Between a robot's suction plate and the carton it lifts, something soft has to seal.

- The plate is 380 x 440 mm and flat. From its centre, air ports of 0.8 mm lie in 8 columns 45 apart and 7 rows 50 apart.
- Each port must have a cell of its own, so that an uncovered one does not rob the rest.
- Vacuum: 60 kPa below the air outside.
- A carton weighs 100 kg and is lifted at 1.5 m/s². The grip must be at least three times that load.
- Screw heads lie sunk in the plate, in recesses 10 mm across; the nearest to a port are at x = ±180, y = ±70. They are to be covered.
- Cartons are 400 x 530, dusty and slightly uneven. 120 a year, plus spares.

The grip sets the cells. A carton pulls with 100 x (9.81 + 1.5) = 1,131 N, so three times that is 3.4 kN. At 60 kPa this needs 56,500 mm², or 36 mm for each of 56 round cells. I cut them at 38, which gives 3.8 kN.

Between the columns 7 mm of foam remains, and 12 between the rows. The nearest screw recesses lie 6 mm outside a cell, so the foam covers them.

Closed-cell EPDM foam, 8 mm thick, follows an uneven carton and does not let air through its own body. The pad matches the plate's 380 x 440 outline, which makes it easy to place, and it stays inside the carton's top.

It is laser-cut from sheet and glued on. The narrow webs are the first thing to wear, so the pad is a plain flat piece that can be peeled off and renewed.

The part in OpenSCAD (millimetres):

```openscad
// Foam pad.

$fn = 96;

SUCTION = [380, 440];
FOAM_T = 8;
CHANNELS_Y = row(-150, 50, 7);
CELLS_X = row(-157.5, 45, 8);
CELL_D = 38;

eps = 0.01;

function row(first, step, count) = [for (k = [0 : count - 1]) first + step * k];

module foam_pad() {
    linear_extrude(FOAM_T)
        difference() {
            square(SUCTION, center = true);
            for (x = CELLS_X, y = CHANNELS_Y)
                translate([x, y])
                    circle(d = CELL_D);
        }
}

foam_pad();
```
